- Holds three sets of cable plugs side by side under a robot's forearm cover, so that motion never pulls on the contacts.
- Datum: the middle set's centre. Cables run along y.
- The sets, of one or two plugs each, lie at x = −22, 0 and 22, up to 16 mm long when mated. A bundle of leads about 5 mm thick leaves each set at both ends.
- Forearm: two lugs with M3 threads at (−34, −16) and (34, −16).
- The bay runs from y = −67, where it is 78 mm wide in x, to y = 60, where it is 80 mm wide.
- Loads: cable pull and vibration only. Dry inside, some grease.
- 600 a year.

Cable ties hold the leads, so the part needs only eyes, two screw holes and enough stiffness not to rattle. A flat blank does that: 1.5 mm S235, laser cut, tumbled and zinc plated, with no bends.

It is 76 × 60 mm with R4 corners, which leaves over 1 mm to each side of the bay. Every set of plugs has a tie at y = −24 and another at +24. A mated plug ends at most 8 mm from the middle, so at least 16 mm of lead stays slack between plug and tie, and a tug on either side stops at the tie.

Each tie passes through two eyes, 3 × 6 mm, and round the 6 mm bar between them. That makes twelve eyes. Tumbling takes the burr off their edges, which would otherwise cut the ties. The 3.4 mm screw holes fit the lugs.

The part in CadQuery (millimetres):

```python
"""Forearm plug plate."""

import math
import cadquery as cq


def ring(pcd, count, start=0, about=(0, 0)):
    """Evenly spaced points on a pitch circle."""
    turns = [math.radians(start + 360 * k / count) for k in range(count)]
    return [(about[0] + pcd / 2 * math.cos(t), about[1] + pcd / 2 * math.sin(t)) for t in turns]


CLEAR = {3: 3.4, 4: 4.5, 5: 5.5, 6: 6.6, 8: 9}
BRACKET_T = 1.5
TIE_EYE = (3, 6)
LEAD_BAR = 6
FOREARM_PLATE, FOREARM_PLATE_SCREWS, FOREARM_LANE, FOREARM_REACH = (76, 60), ring(68, 2, 0, (0, -16)), 22, 24


def tie_eyes(bar, *ties):
    """The centres of the two eyes of each tie round a cable that runs along y."""
    return [eye for tie in ties for eye in ring(bar + TIE_EYE[0], 2, 0, tie)]


def plug_eyes(reach, *plugs):
    return [eye for pair in plugs for eye in tie_eyes(LEAD_BAR, *ring(2 * reach, 2, 90, pair))]


FOREARM_LANES = [(side * FOREARM_LANE, 0) for side in (-1, 0, 1)]

thickness = BRACKET_T

eyes = (
    cq.Workplane("XY")
    .pushPoints(plug_eyes(FOREARM_REACH, *FOREARM_LANES))
    .rect(*TIE_EYE)
    .extrude(thickness)
    .edges("|Z")
    .fillet(1)
)

result = (
    cq.Workplane("XY")
    .rect(*FOREARM_PLATE)
    .extrude(thickness)
    .edges("|Z")
    .fillet(4)
    .cut(eyes)
    .faces(">Z")
    .workplane(origin=(0, 0, thickness))
    .pushPoints(FOREARM_PLATE_SCREWS)
    .hole(CLEAR[3])
)
```
